- Purpose: a flashing that keeps rain out of the joint between an upright mast and the rubber apron round its foot, on an outdoor rover.
- Mast: 60 mm square aluminium section with 3 mm corner radii. Datum: its axis, at the apron's top face; y points to the mast's back.
- The flashing covers the front and both sides. Its sides stand on the apron. The apron ends level with the mast's front face, at y = -30, so the flashing's front hangs over the deck's seam, where a foam strip seals against the mast.
- The mast's back face, at y = 30, carries a guide rail and a moving carriage. Nothing may reach past that face.
- The front and sides have 8 mm wide grooves down their middle, 5 mm deep in front and 2 mm at the sides, which the flashing must bridge.
- No load beyond handling and vibration.
- Volume: 30 a year.

A strip of 1.5 mm 5052 sheet, laser-cut and bent twice, makes a U that wraps three sides of the mast. 5052 bends tightly without cracking and resists weather; anodising finishes it.

The inside radius is 3 mm, the same as the mast's corners, and the U is 60.2 mm wide inside. It therefore lies close everywhere but at the grooves, and leaves only a thin film for the sealant that bonds it. It needs no screws, and so no holes in the mast.

The collar is 39 mm high, which gives the sealant a broad band above the apron and bridges the three grooves. The flat sheet alone does not close them, though: left empty, they would lead rain down behind it to the joint, through channels 5 mm deep in front and 2 mm at the sides. They are therefore filled flush with the same sealant over the collar's whole height before it goes on, which takes about 3 ml. Its sides are 57 mm deep over the outside and end at y = 25.5, so they stop 4.5 mm short of the back face. The free corners are rounded to 2 mm for the hands that fit it.

CAD program (build123d, mm):

```python
"""Mast collar. A flashing, bedded in sealant, over the joint of mast and apron.

It is modelled lying on its front: x runs across the mast, z from the front's outer face toward the mast's back,
and y along the collar's height, from the middle.
The sealant, which also fills the mast's grooves behind the collar, is not modelled.
"""

import math
from build123d import *

Y = Vector(0, 1, 0)
Z = Vector(0, 0, 1)
SIDES = (-1, 1)
SECTION = 60
SECTION_R = 3
COLLAR_T, COLLAR_H, COLLAR_DEPTH = 1.5, 39, 57
SHEET_T, SHEET_R = 2, 2


def spot(place, x=0, y=0, z=0):
    return (place * Pos(x, y, z)).position


def way(place, along=Z):
    return spot(place, *along) - place.position


HALF = SECTION / 2


def rounded(width, length, r, x=0, y=0, holes=()):
    """A rectangle with round corners, and cut holes: (diameter, places)."""
    with BuildSketch() as outline:
        with Locations((x, y)):
            RectangleRounded(width, length, r)
        for d, places in holes:
            with Locations(*places):
                Circle(d / 2, mode=Mode.SUBTRACT)
    return outline.sketch


def k_factor(t, r):
    return 0.38 if r <= t else 0.43


def allowance(angle, t=SHEET_T, r=SHEET_R):
    return math.radians(abs(angle)) * (r + k_factor(t, r) * t)


COLLAR_SETBACK = SECTION_R + COLLAR_T - allowance(90, COLLAR_T, SECTION_R) / 2
COLLAR_BENDS = [(s * (HALF + 0.1 + COLLAR_T - COLLAR_SETBACK), 90) for s in SIDES]


def collar_blank():
    return rounded(2 * (COLLAR_BENDS[1][0] + COLLAR_DEPTH - COLLAR_SETBACK), COLLAR_H, 2)


blank = collar_blank()
bends = COLLAR_BENDS
t = COLLAR_T
r = SECTION_R

flats, knees = [], []
for side in SIDES:
    frame, start = Rot(0, 0, 90 - 90 * side), 0
    flat = frame * blank
    for x, angle in sorted((abs(x), a) for x, a in bends if x * side > 0) + [(1000, 0)]:
        end = x - allowance(angle, t, r) / 2
        strip = flat & Pos((start + end) / 2, 0) * Rectangle(end - start, 2000)
        flats += [frame * face for face in strip.faces()]
        if angle:
            edge, centre = strip.edges().sort_by(Axis.X)[-1], t + r if angle > 0 else -r
            knees.append((frame * Face.extrude(edge, Z * t), Axis(spot(frame, end, 0, centre), way(frame, Y * -angle)), abs(angle)))
            start = 2 * x - end
            frame = frame * Pos(end, 0, centre) * Rot(0, -angle, 0) * Pos(-start, 0, -centre)
with BuildPart() as piece:
    for face in flats:
        extrude(face, t)
    for face, axis, angle in knees:
        revolve(face, axis, angle)

result = piece.part
```
